The right side brush of a floor robot is driven by a small gear train, and this part is the lower half of its housing, shut off from the dirt below. From the brush axis (x rearward, y outward, z up from the chassis floor it stands on), the floor has a 26.6 mm hole, 2.2 mm deep, for the shaft. The output gear, of tip radius 11.9, runs in a bronze bush of 6 × 9 × 4 mm whose top is at z 3.3; two 2 mm pins, starting at z 1.35, stand at (5.05, −13.86) and (−6.22, −21.75) for gears of 10.9 and 9.4, and the motor's pinion turns at (−17.73, −17.56). A cover closes the box at z 13.2 with a 2.2 mm screw at (11.5, 11), and two long 2.9 mm screws at (19, −19.5) and (−19.5, −31) pass through both into the chassis. A jammed brush gives 0.08 N m; 100,000 a year.

A jam puts only 0.08 / 0.0115 = 7 N on the output gear's teeth, so ABS is strong enough and the accuracy of the axes matters more. One moulded box holds bush and pins together, drawn straight along z without slides.

The walls are about 1.5 mm and follow the gears closely. The bush sits in a 12 mm boss with a bore of 8.94 mm, for a press fit, and stands 1 mm proud so that the gear runs on bronze rather than on plastic. The pins drop into 2.04 mm blind holes, 2 mm deep, in bosses whose faces carry the gears.

Below the floor, a ring of 26.3 mm outside diameter reaches 1.2 mm into the chassis hole. It centres the drive, and the brush on its shaft, in that hole, so the long screws only have to clamp the box and keep it from turning: a jam loads the nearer one, 27 mm from the axis, with at most 0.08 / 0.027 = 3 N. Their columns stand outside the gear room, tied to it by ribs, and run the full height to carry the cover's pressure.

CAD program (FreeCAD, mm):

```python
"""Brush box right."""

import math
import FreeCAD as App
import Part
from FreeCAD import Vector

RIB = 1.2
DRAFT = 1
LEAST = 0.6
THIN_R = 0.8
BIG, SMALL = 2.9, 2.2  # thread-forming screws
PILOT = {BIG: 2.3, SMALL: 1.75}
CLEAR = {BIG: 3.2, SMALL: 2.5}
BOSS = {BIG: 6, SMALL: 4.8}
MODULE = 0.5
PINION = 13
SECOND = 36
THIRD = 42
OUTPUT = 46
BOX_T = 1.5
BOX_H = 14.7
GEAR_Z = 3.4
PIN_D = 2
PIN_L = 12
NECK = -3
MAIN_BUSH = (6, 9, 4)
DISH_HOLE = 26.6
BRUSH_ANGLES = (-70, 215, 160)
DRIVE_SCREWS, DRIVE_CLOSER = [Vector(19, -19.5, 0), Vector(-19.5, -31, 0)], Vector(11.5, 11, 0)  # from the brush


def polar(r, angle, about=Vector(0, 0, 0)):
    return about + Vector(r * math.cos(math.radians(angle)), r * math.sin(math.radians(angle)), 0)


def slope(angle):
    return math.tan(math.radians(angle))


def train(teeth, angles):
    """Centres of a gear train, from the output at the origin back to the motor."""
    centres = [Vector(0, 0, 0)]
    for z, angle in zip(teeth, angles):
        centres.append(polar(MODULE * (z + PINION) / 2, angle, centres[-1]))
    return centres


BRUSH_TEETH = (OUTPUT, THIRD, SECOND)
BRUSH_TRAIN = train(BRUSH_TEETH, BRUSH_ANGLES)


def belt(circles, z, inset=0):
    """The outline at height z that runs anticlockwise round circles (centre, r)."""
    circles = [(Vector(c.x, c.y, z), r - inset) for c, r in circles]
    runs = []
    for (a, ra), (b, rb) in zip(circles, circles[1:] + circles[:1]):
        way = b - a
        side = math.degrees(math.atan2(way.y, way.x) - math.acos((ra - rb) / way.Length))
        runs.append((polar(ra, side, a), polar(rb, side, b), side))
    edges = []
    for (centre, r), (_, start, a0), (end, onward, a1) in zip(circles, runs[-1:] + runs, runs):
        sweep = (a1 - a0) % 360
        edges.append(Part.Arc(start, polar(r, a0 + sweep / 2, centre), end).toShape())
        edges.append(Part.LineSegment(end, onward).toShape())
    return Part.Wire(edges)


def pull(circles, z0, z1, draft=DRAFT, inset=0, r=0):
    """A belt's solid from z0 to z1, narrowing by the draft; r rounds the edge at z1."""
    narrowing = abs(z1 - z0) * slope(draft)
    solid = Part.makeLoft([belt(circles, z0, inset), belt(circles, z1, inset + narrowing)], True, True)
    if r:
        solid = solid.makeFillet(r, [e for e in solid.Edges if all(abs(v.Z - z1) < 0.01 for v in e.Vertexes)])
    return solid


def post(point, d, z0, z1, draft=LEAST):
    """A round boss, d across at z0, narrowing toward z1."""
    high = abs(z1 - z0)
    base, way = Vector(point.x, point.y, z0), Vector(0, 0, z1 - z0)
    if draft:
        return Part.makeCone(d / 2, d / 2 - high * slope(draft), high, base, way)
    return Part.makeCylinder(d / 2, high, base, way)


def bore(point, d, mouth, floor, lead=0.3, draft=0):
    """A hole with a lead-in chamfer at its mouth."""
    r, way = d / 2, math.copysign(1, floor - mouth)
    high = abs(floor - mouth)
    axis = Vector(0, 0, way)
    neck = Vector(point.x, point.y, mouth + way * lead)
    chamfer = Part.makeCone(r + lead, r, lead, Vector(point.x, point.y, mouth), axis)
    if draft:
        shaft = Part.makeCone(r, r - high * slope(draft), high - lead, neck, axis)
    else:
        shaft = Part.makeCylinder(r, high - lead, neck, axis)
    return chamfer.fuse(shaft)


out, third, second, motor = BRUSH_TRAIN
drive_plan = [(out, 14), (motor, 6.6), (second, 11.6), (third, 13.1)]
drive_ties = [[(p, 0.9), (c, 0.9)] for p, c in zip(DRIVE_SCREWS, (third, motor))]

top = BOX_H - BOX_T
box = pull(drive_plan, top, 0, LEAST)
outside = [pull(tie, top, 0, LEAST) for tie in drive_ties]
outside += [post(p, BOSS[BIG] + 0.2, top, 0) for p in DRIVE_SCREWS]
outside.append(post(DRIVE_CLOSER, BOSS[SMALL] + 0.2, top, 0))
box = box.fuse(outside).removeSplitter()
box = box.cut(pull(drive_plan, top, BOX_T, LEAST, BOX_T - 0.1, THIN_R))

# centres it in the hole of the chassis floor
ring = Part.makeCylinder(DISH_HOLE / 2 - 0.15, 1.7, Vector(0, 0, -1.2))
ring = ring.cut(Part.makeCylinder(DISH_HOLE / 2 - 1.4, 3.7, Vector(0, 0, -2.2)))

# thrust bosses and blind holes for the gears' pins
pin_face = GEAR_Z - 0.1
pin_bosses = [post(c, 4.6, 1, pin_face, 0) for c in (third, second)]
pin_holes = [bore(c, PIN_D + 0.04, pin_face, (BOX_H - (PIN_L + 0.1)) / 2) for c in (third, second)]

# main bearing
bush_bore, bush_outside, bush_length = MAIN_BUSH
bush_floor = GEAR_Z - 0.1 - bush_length
bush_face = bush_floor + 3  # the bush stands proud, and takes the gear's thrust
bearing = [
    post(out, bush_outside + 3, BOX_T, bush_face, 0),
    post(out, bush_outside + 3, 0.5, bush_floor - RIB, DRAFT),
]

box = box.fuse([ring] + pin_bosses + bearing).removeSplitter()

for p in DRIVE_SCREWS:
    box = box.cut(post(p, CLEAR[BIG] + 0.2, top, -1))
box = box.cut(bore(DRIVE_CLOSER, PILOT[SMALL], top, BOX_T, draft=LEAST))
for hole in pin_holes:
    box = box.cut(hole)
box = box.cut(bore(out, bush_outside - 0.06, bush_face, bush_floor))
box = box.cut(post(out, bush_bore + 0.6, bush_face, NECK, 0))

result = box.removeSplitter()
Part.show(result)
```
